- Moving jaw of a parallel gripper; carries the customer's finger through 20 mm. Datum: outer end, gripper centre line, guide underside; X inward, Z up.
- Crossed 1.5 mm rollers: centres at y 10.25, z 4.5 and 11.5, and at y 2.5, z 8. Wall at y 10.5; centre rail's face at y 2.25, z 2 to 15; roof at z 15.
- The opposite jaw is the same, turned half round; its underside is at z 0.
- Finger face at z -5.5, centred on y 0: two M3 13 mm apart in Y, two 2 mm pins 6 mm apart in X.
- Separate rack, 32 x 4.5 x 2.5 mm: middle at x 26.8, back at y 6.05, top at z 14.5.
- Pinion, 16 teeth of module 0.5, 9.1 mm over the teeth: upright axis at (36.25, 0) when open, teeth from z 10.2 to 14.8.
- Fixed 2 mm stop pin, at (29.25, 7.25) when open, reaching down to z 13.
- End plates on M2 screws hold the roller cages.
- Loads: 50 N grip 30 mm below the finger face; 65 N sideways at 20 mm; 100 N straight up through the finger.
- 3,000 a year.

The finger loads tip the jaw, so it gets a long slider: 50 mm, with a section of 7.25 x 13 mm that leaves 0.5 mm to wall, rail and roof. It is milled from 16MnCr5. The slider is case-hardened to 60 HRC with its end threads plugged, and the three V raceways are ground.

The foot is 21 mm wide and reaches across the centre line, so the finger sits in the middle although the slider is to one side. Its top lies 0.5 mm below the opposite jaw. A lip 1.5 mm thick runs under the centre rail to 0.2 mm from the centre line and shields the teeth.

The rack lies in a pocket with closed ends, which take its thrust. A slot 22.1 mm long runs over the 2 mm stop pin and ends the travel both ways, with 0.1 mm to spare. The outer end is cut back by 1 mm, so its end plate finishes flush with the foot.

The model, in build123d:

```python
"""Jaw."""

from math import pi, sqrt
from build123d import *

STROKE = 40
TRAVEL = STROKE / 2
LEAD_IN = 0.3
M2 = 2
M3 = 3
DOWEL = 2
STOP_THREAD = 4.7
GUIDE_L = 72.5
CHANNEL_W = 21
RACE_Z = (4.5, 11.5)  # two rows of rollers against each wall
INNER_Z = sum(RACE_Z) / 2  # a third, midway, against the centre rail, whose raceways run out at its ends for the grinding wheel and the rollers
ROLLER_D = 1.5
RACE_GAP = 0.5  # between slider and rail, where the cage runs
VEE = ROLLER_D / sqrt(2) - RACE_GAP / 2  # depth of a 90 degree raceway
RELIEF_W, RELIEF = 0.4, 1  # slot at a raceway's root
CENTRE_W = 4.5
JAW_DROP = 5.5
FOOT_L, FOOT_W, FOOT_H = 11.25, 21, 5
SLIDER_L = 51  # over both cage stops
SLIDER_H, LIP_H, LIP_Y, FLARE_Z, JAW_EDGE = 14.5, 1.5, 0.2, 0.9, 0.25
SLIDER_IN, SLIDER_OUT = CENTRE_W / 2 + RACE_GAP, CHANNEL_W / 2 - RACE_GAP
SLIDER_Y = (SLIDER_IN + SLIDER_OUT) / 2
PLATE_T = 1
JAW_L = SLIDER_L - PLATE_T
FINGER_SCREWS, FINGER_DOWELS, FINGER_DOWEL_DEPTH = 13, 6, 3
STOP_PIN_X = -7
STOP_SLOT_L, STOP_SLOT_W, STOP_SLOT_R, STOP_SLOT_Y, STOP_SLOT_DEPTH = TRAVEL + DOWEL + 0.1, 3.6, 1.1, 6.6, 1.8
STOP_SLOT_X = GUIDE_L / 2 + STOP_PIN_X - TRAVEL / 2
MODULE = 0.5
TEETH = 16
SHIFT = 0.1
PITCH_R, TOOTH_PITCH = MODULE * TEETH / 2, pi * MODULE
RACK_L = 32
RACK_W = 4.5
RACK_T = 2.5
RACK_R = 1.6
RACK_PLAY = 0.04
RACK_X = GUIDE_L / 2 - 6 * TOOTH_PITCH  # its middle, from the jaw's outer end; a gap faces the pinion's axis with the jaw open
RACK_Y = PITCH_R + SHIFT * MODULE
RACK_TIP = RACK_Y - MODULE


def raceway(face, z, into):
    """Section of a V raceway with the slot at its root, sunk from y = face toward the side that into gives."""
    root, half = VEE - RELIEF_W / 2, RELIEF_W / 2
    upper = [(-0.1, VEE + 0.1), (root, half), (RELIEF, half)]
    points = [(face + into * u, z + v) for u, v in upper + [(u, -v) for u, v in reversed(upper)]]
    return points if into < 0 else points[::-1]


def end_planes(x0, x1):
    """The two end faces of a bar along X; on both, the plane's x is the piece's y times the sign that comes with it."""
    return [(Plane((x0, 0, 0), x_dir=(0, -1, 0), z_dir=(-1, 0, 0)), -1), (Plane((x1, 0, 0), x_dir=(0, 1, 0), z_dir=(1, 0, 0)), 1)]


def jaw_section():
    """The jaw seen from its inner end: slider, lip and foot."""
    foot_top, step = FOOT_H - JAW_DROP, FOOT_W / 2 - SLIDER_OUT
    return [(-FOOT_W / 2, -JAW_DROP), (FOOT_W / 2, -JAW_DROP), (FOOT_W / 2, FLARE_Z - step), (SLIDER_OUT, FLARE_Z), (SLIDER_OUT, SLIDER_H), (SLIDER_IN, SLIDER_H), (SLIDER_IN, LIP_H),
            (LIP_Y, LIP_H), (LIP_Y, foot_top), (-FOOT_W / 2, foot_top)]


with BuildPart() as jaw:
    with BuildSketch(Plane.YZ):
        Polygon(*jaw_section(), align=None)
    extrude(amount=FOOT_L)
    with BuildSketch(Plane.YZ.offset(FOOT_L)):
        Polygon(*jaw_section(), align=None)
        Rectangle(FOOT_W, SLIDER_H, align=(Align.CENTER, Align.MIN), mode=Mode.INTERSECT)
    extrude(amount=JAW_L - FOOT_L)
    chamfer([e for e in jaw.edges().filter_by(Axis.Z) if e.center().Y < 0], JAW_EDGE)
    with Locations((0, 0, LIP_H)):  # seat of the outer cage stop
        Box(PLATE_T, FOOT_W, SLIDER_H, align=(Align.MIN, Align.CENTER, Align.MIN), mode=Mode.SUBTRACT)
    with BuildSketch(Plane.YZ):
        for z in RACE_Z:
            Polygon(*raceway(SLIDER_OUT, z, -1), align=None)
        Polygon(*raceway(SLIDER_IN, INNER_Z, 1), align=None)
    extrude(amount=JAW_L, mode=Mode.SUBTRACT)
    with BuildSketch(Plane.XY.offset(SLIDER_H)), Locations((RACK_X, 0)):  # pocket of the rack
        RectangleRounded(RACK_L + 2 * RACK_PLAY, 2 * (RACK_TIP + RACK_T), RACK_R)
    extrude(amount=-RACK_W, mode=Mode.SUBTRACT)
    with BuildSketch(Plane.XY.offset(SLIDER_H)), Locations((STOP_SLOT_X, STOP_SLOT_Y)):
        RectangleRounded(STOP_SLOT_L, STOP_SLOT_W, STOP_SLOT_R)
    extrude(amount=-STOP_SLOT_DEPTH, mode=Mode.SUBTRACT)
    for end, way in end_planes(PLATE_T, JAW_L):
        with Locations(end), Locations(*[(way * SLIDER_Y, z) for z in RACE_Z]):
            Hole(M2 / 2, STOP_THREAD - PLATE_T)
    with Locations(Location((FOOT_L / 2, 0, -JAW_DROP), (180, 0, 0))):  # finger face
        with GridLocations(0, FINGER_SCREWS, 1, 2):
            CounterSinkHole(M3 / 2, M3 / 2 + 0.1, FOOT_H, 90)
        with GridLocations(FINGER_DOWELS, 0, 2, 1):
            CounterSinkHole(DOWEL / 2, DOWEL / 2 + LEAD_IN, FINGER_DOWEL_DEPTH, 90)

result = jaw.part
```
